A matching network for 100 W at 13.56 MHz needs a series inductor of at least 276 ohms that carries 7.1 A peak with all its turns in use, or 10 A peak when a link shorts some of them; 300 are made a year. From the M3 thread of the front terminal, whose seat lies 15.6 mm above the case floor, the rear terminal is 52 mm to the right and 85 mm behind at the same height, and midway between them runs a comb with eleven 5.56 mm slots at 8.5 mm pitch, the end slots level with the terminals and the slot floors 13.9 mm above the case floor. M3 screws of the link pass between turns, and from the comb's centre line there is an earthed wall 53.5 mm to the left, an insulating frame 49 mm to the right and an earthed cover 102 mm above the floor, with an earthed panel 35.5 mm behind the rear terminal, all in fan-moved room air.

Eleven comb slots at 8.5 mm pitch mean ten turns, so the radius is left to set the inductance. At 35 mm it gives 0.0394 × 35² × 10²/(9 × 35 + 10 × 85) = 4.1 µH, or 349 ohms in free air. The coil is then 75 mm across and stays 16 mm from the wall and 13 mm from the cover.

The case takes some of that back. Each earthed sheet acts as a mirror coil that opposes this one: floor, wall, cover and rear panel together take off about 13%, which leaves 349 × 0.87 = 304 ohms against the 276 needed. A radius of 32 mm would fall short. It gives 298 ohms in free air, of which floor, wall and cover would take about 8% and the rear panel 2%, leaving 298 × 0.9 = 268 ohms, 8 too few.

At 35 mm the coil goes in after the wall, whose foot could not pass it. The comb's designer is asked to bring the comb's top down 0.3 mm, to 21.2 mm above the case floor, so that its clamping plate grips the turns.

It is wound from soft copper tube, 5 mm outside with a 0.8 mm wall, and silver plated. At 13.56 MHz the current keeps to about the outer 0.02 mm, so a solid rod would only add weight. The 5 mm tube fits the slots and leaves 3.5 mm between turns for the M3 link screws. With all turns in use, 304 × 7.1/10 puts about 216 V peak across each of those gaps.

Each end runs out as a 32 mm leg. Its last 14 mm is pressed to 1.6 mm thick and pierced 3.4 mm, which makes a terminal without a soldered lug. Pressing closes the tube, so a 1.5 mm hole in each leg drains the plating bath.

The part in CadQuery (millimetres):

```python
"""Coil: x to the right, y to the rear, z up.

The origin is 26 mm to the right of the front terminal's thread and 0.8 mm above its seat.
"""

from math import pi
import cadquery as cq

CLEAR_M3 = 3.4
COIL_R = 35  # 32 would miss 276 ohms between the earthed sheets
COIL_TURNS = 10
COIL_PITCH = 8.5
TUBE_D, TUBE_WALL, COIL_LEG, COIL_FLAT, COIL_EYE = 5, 0.8, 32, 14, 6
COIL_VENT, COIL_VENT_D = 10, 1.5  # drains the plating bath


def coil_end():
    """A leg along +x whose end is pressed flat and pierced."""
    neck, wide = COIL_LEG - COIL_FLAT - 1.2 * TUBE_D, pi * (TUBE_D - TUBE_WALL) / 2 + TUBE_WALL
    run = 2 * pi * COIL_R
    along = cq.Vector(run, COIL_PITCH, 0)
    section = cq.Plane(origin=(neck, 0, 0), xDir=(-COIL_PITCH, run, 0), normal=along)
    flat = cq.Workplane("YZ", origin=(COIL_LEG - COIL_FLAT, 0, 0))

    tube = cq.Solid.extrudeLinear(
        cq.Wire.makeCircle(TUBE_D / 2, cq.Vector(), along),
        [cq.Wire.makeCircle(TUBE_D / 2 - TUBE_WALL, cq.Vector(), along)],
        cq.Vector(neck, 0, 0),
    )
    press = (
        cq.Workplane(section)
        .circle(TUBE_D / 2)
        .copyWorkplane(flat)
        .slot2D(wide, 2 * TUBE_WALL)
        .loft()
    )
    tab = (
        cq.Workplane("YZ", origin=(COIL_LEG - COIL_FLAT, 0, 0))
        .slot2D(wide, 2 * TUBE_WALL)
        .extrude(COIL_FLAT)
    )
    holes = (
        cq.Workplane("XY")
        .moveTo(COIL_LEG - COIL_EYE, 0)
        .circle(CLEAR_M3 / 2)
        .moveTo(COIL_VENT, 0)
        .circle(COIL_VENT_D / 2)
        .extrude(TUBE_D, both=True)
    )
    return cq.Workplane(obj=tube).union(press).union(tab).cut(holes)


path = cq.Wire.makeHelix(COIL_PITCH, COIL_PITCH, COIL_R, lefthand=True)
turn = (
    cq.Workplane(cq.Plane(origin=(COIL_R, 0, 0), xDir=(1, 0, 0), normal=(0, -2 * pi * COIL_R, COIL_PITCH)))
    .circle(TUBE_D / 2)
    .circle(TUBE_D / 2 - TUBE_WALL)
    .sweep(path, isFrenet=True)
)

coil = coil_end().rotate((0, 0, 0), (0, 0, 1), 180)
for i in range(COIL_TURNS):
    place = cq.Plane(origin=(0, i * COIL_PITCH, COIL_R), xDir=(0, 0, -1), normal=(0, 1, 0))
    coil = coil.union(turn.val().moved(place.location))
coil = coil.union(coil_end().translate((0, COIL_TURNS * COIL_PITCH, 0)))

result = coil
```
